This nut drives a CNC carriage along a ball screw, in grease with some chips about. Datum: flange seat, z 0, barrel towards +z; angles anticlockwise seen from +z.

- Housing: bore 28 H7, 36 mm deep; M5 bolts on a 38 mm circle at 45°, 90°, 135° and opposite. Flange 10 mm thick, 48 mm across, flats 40 mm apart at 0° and 180°.
- Shaft 16 mm; 3.175 mm balls on a 16.6 mm circle; left-hand lead 5 mm, groove at 195° at z 6.5.
- Three round-ended deflectors, 12.85×5.35 mm, pushed in from the bore, 30° to the circumference against the groove's lean: z 6.5 at 15°, 13.17 at 255°, 19.83 at 135°.
- Wipers 21.8×4.8 mm, inner faces at z −4.8 and 26.8; M3×3 set screws at 0°, z −7 and 29.
- M6 nipple, radial, 112.5°, z −5.
- Thrust 1 kN, peak 10 kN, both ways.
- 20,000 yearly.

Rolling balls need a hard track, while the threads and windows must be cut soft. So the nut is turned, milled and tapped in 20MnCr5, then case hardened, ground on the barrel and polished in the track.

- **Track:** two arcs of 1.68 mm radius, shifted 0.06 mm each way, touch the ball at 45° and take thrust in both directions. The shoulders are rounded 0.5 mm. 4.1 mm of wall remains outside the groove, 3.7 mm at the relief.
- **Bore:** 17.2 mm, 0.6 mm clear of the shaft all round.
- **Windows:** 13 × 5.5 mm with round ends for an end mill, cut right through so that the deflectors can enter from inside.
- **Wiper seats:** 22 mm across and 5.2 mm deep, so each wiper sits 0.4 mm below the end face.
- **Relief:** 1.5 mm wide and 0.4 mm deep beside the flange, where the grinding wheel runs out.
- **Grease:** a 3 mm passage from the port opens partly behind the wiper, into the bore.

The model, in FreeCAD:

```python
"""Ball nut."""

import math

import FreeCAD as App
import Part
from FreeCAD import Vector

LEAD = 5
HAND = -1  # left-hand groove
BALL_D = 3.175  # nominal; the grade is chosen at assembly to set the play
BALL_CIRCLE = 16.6
ARCH_R, ARCH_OFFSET = 1.68, 0.06  # gothic arch, contact at 45 degrees
SHOULDER_R = 0.5
FURROW_W = 0.3
SHAFT_D = 16
CHAMFER = 0.5
BARREL_D, BARREL_L = 27.99, 32  # 28 g6, for an H7 housing
FLANGE_D, FLANGE_T, FLATS = 48, 10, 40
BOLT_D, BOLT_CIRCLE, BOLT_ANGLES = 5.5, 38, (45, 90, 135, 225, 270, 315)
RELIEF_W, RELIEF_DEPTH = 1.5, 0.4
BORE_D = 17.2
SEAT_D, SEAT_CHAMFER = 22, 0.3  # takes a wiper
SEAT_DEPTH, SEAT_R = 5.2, 0.5
PORT_D, PORT_SINK, PORT_ANGLE = 6, 6.6, 112.5  # M6 x 1 for a grease nipple
PORT_DEPTH, PORT_CORE_D, PORT_CORE_DEPTH = 6, 5, 8
PASSAGE_D = 3  # leads the grease behind the wiper into the bore
SET_D = 3
SET_INSET = 3
CIRCUITS = 3
WINDOW_L, WINDOW_W, WINDOW_SLANT = 13, 5.5, 30
WINDOW_Z, WINDOW_ANGLE = 6.5, 15  # the window next to the flange
CIRCUIT_STEP = LEAD + LEAD / CIRCUITS
ORIGIN, X, Z = Vector(0, 0, 0), Vector(1, 0, 0), Vector(0, 0, 1)


def on_crest(z):
    """The place on the nut's axis at z whose +X points through the shaft's crest."""
    return App.Placement(Vector(0, 0, z), App.Rotation(Z, WINDOW_ANGLE + HAND * 360 * (z - WINDOW_Z) / LEAD))


def on_groove(z):
    """The same, with +X through the groove."""
    return on_crest(z) * App.Placement(ORIGIN, App.Rotation(Z, 180))


def drill(d, floor, angle, z):
    """A radial cylinder that reaches from the radius of its floor out past the flange."""
    tool = Part.makeCylinder(d / 2, FLANGE_D - floor, Vector(floor, 0, z), X)
    return tool.rotated(ORIGIN, Z, angle)


def arc(start, end, center):
    """The shorter arc from start to end."""
    middle = (start - center) + (end - center)
    middle.normalize()
    return Part.Arc(start, center + middle * (start - center).Length, end).toShape()


WINDOWS = [on_crest(WINDOW_Z + i * CIRCUIT_STEP) for i in range(CIRCUITS)]
SET_HOLES = [SET_INSET - FLANGE_T, BARREL_L - SET_INSET]


def helical(section, angle=360):
    """A section, drawn as radius and height, swept along the lead."""
    path = Part.Wire(Part.makeLongHelix(LEAD, LEAD * angle / 360, BALL_CIRCLE / 2, 0, HAND < 0))
    return path.makePipeShell([section], True, True)


def groove(side):
    """A gothic arch with rounded shoulders, which run out just beyond the land: side is 1 in the nut and -1 in the shaft."""
    r = BALL_CIRCLE / 2 - side * ARCH_OFFSET
    land = (BORE_D if side > 0 else SHAFT_D) / 2 - side * 0.02
    back, half = land - side * BALL_D, LEAD / 2 - FURROW_W
    apex = Vector(r + side * math.sqrt(ARCH_R**2 - ARCH_OFFSET**2), 0, 0)
    shoulder_r = land + side * SHOULDER_R
    shoulder_z = math.sqrt((ARCH_R + SHOULDER_R)**2 - (shoulder_r - r)**2) - ARCH_OFFSET
    outline = Part.makePolygon([
        Vector(land, 0, shoulder_z), Vector(land, 0, half), Vector(back, 0, half),
        Vector(back, 0, -half), Vector(land, 0, -half), Vector(land, 0, -shoulder_z),
    ])
    flanks = []
    for way in (1, -1):
        center = Vector(r, 0, -way * ARCH_OFFSET)
        shoulder = Vector(shoulder_r, 0, way * shoulder_z)
        touch = center + (shoulder - center) * (ARCH_R / (ARCH_R + SHOULDER_R))
        flanks.append([arc(apex, touch, center),
                       arc(touch, Vector(land, 0, way * shoulder_z), shoulder)])
    upper, lower = flanks
    return Part.Wire(upper + outline.Edges + lower[::-1])


bore, seat, barrel, rim = BORE_D / 2, SEAT_D / 2, BARREL_D / 2, FLANGE_D / 2
back, front = SEAT_DEPTH - FLANGE_T, BARREL_L - SEAT_DEPTH
outside = Part.makePolygon([Vector(r, 0, z) for r, z in (
    (seat, back - SEAT_R),
    (seat, -FLANGE_T + SEAT_CHAMFER),
    (seat + SEAT_CHAMFER, -FLANGE_T),
    (rim - CHAMFER, -FLANGE_T),
    (rim, -FLANGE_T + CHAMFER),
    (rim, -CHAMFER),
    (rim - CHAMFER, 0),
    (barrel - RELIEF_DEPTH, 0),
    (barrel - RELIEF_DEPTH, RELIEF_W),
    (barrel, RELIEF_W),
    (barrel, BARREL_L - CHAMFER),
    (barrel - CHAMFER, BARREL_L),
    (seat + SEAT_CHAMFER, BARREL_L),
    (seat, BARREL_L - SEAT_CHAMFER),
    (seat, front + SEAT_R),
)])
front_fillet = arc(Vector(seat, 0, front + SEAT_R), Vector(seat - SEAT_R, 0, front),
                   Vector(seat - SEAT_R, 0, front + SEAT_R))
inside = Part.makePolygon([Vector(seat - SEAT_R, 0, front), Vector(bore, 0, front),
                           Vector(bore, 0, back), Vector(seat - SEAT_R, 0, back)])
back_fillet = arc(Vector(seat - SEAT_R, 0, back), Vector(seat, 0, back - SEAT_R),
                  Vector(seat - SEAT_R, 0, back - SEAT_R))
section = Part.Wire(outside.Edges + [front_fillet] + inside.Edges + [back_fillet])
nut = Part.Face(section).revolve(ORIGIN, Z, 360)

# ball track
turns = math.ceil((FLANGE_T + BARREL_L) / LEAD)
track = helical(groove(1), 360 * turns)
nut = nut.cut(track.transformed(on_groove(-FLANGE_T).toMatrix()))

# flats and bolt holes
nut = nut.common(Part.makeBox(FLATS, 2 * FLANGE_D, 3 * BARREL_L,
                              Vector(-FLATS / 2, -FLANGE_D, -3 * BARREL_L / 2)))
bolt_hole = Part.makeCylinder(BOLT_D / 2, FLANGE_T, Vector(BOLT_CIRCLE / 2, 0, -FLANGE_T))
nut = nut.cut([bolt_hole.rotated(ORIGIN, Z, angle) for angle in BOLT_ANGLES])

# deflector windows
w, end = WINDOW_W / 2, (WINDOW_L - WINDOW_W) / 2
slot = Part.Wire([
    Part.LineSegment(Vector(0, -end, -w), Vector(0, end, -w)).toShape(),
    Part.Arc(Vector(0, end, -w), Vector(0, end + w, 0), Vector(0, end, w)).toShape(),
    Part.LineSegment(Vector(0, end, w), Vector(0, -end, w)).toShape(),
    Part.Arc(Vector(0, -end, w), Vector(0, -end - w, 0), Vector(0, -end, -w)).toShape(),
])
window = Part.Face(slot).extrude(Vector(BARREL_D, 0, 0)).rotated(ORIGIN, X, -HAND * WINDOW_SLANT)
for place in WINDOWS:
    nut = nut.cut(window.transformed(place.toMatrix()))

# set screw holes and grease port
for z in SET_HOLES:
    nut = nut.cut(drill(SET_D, 0, 0, z))
port_z = -FLANGE_T / 2
sink = Part.makeCone(0, PORT_SINK, PORT_SINK, Vector(rim - PORT_SINK / 2, 0, port_z), X)
nut = nut.cut(sink.rotated(ORIGIN, Z, PORT_ANGLE))
for d, depth in (PORT_D, PORT_DEPTH), (PORT_CORE_D, PORT_CORE_DEPTH), (PASSAGE_D, rim):
    nut = nut.cut(drill(d, rim - depth, PORT_ANGLE, port_z))

result = nut
Part.show(result)
```
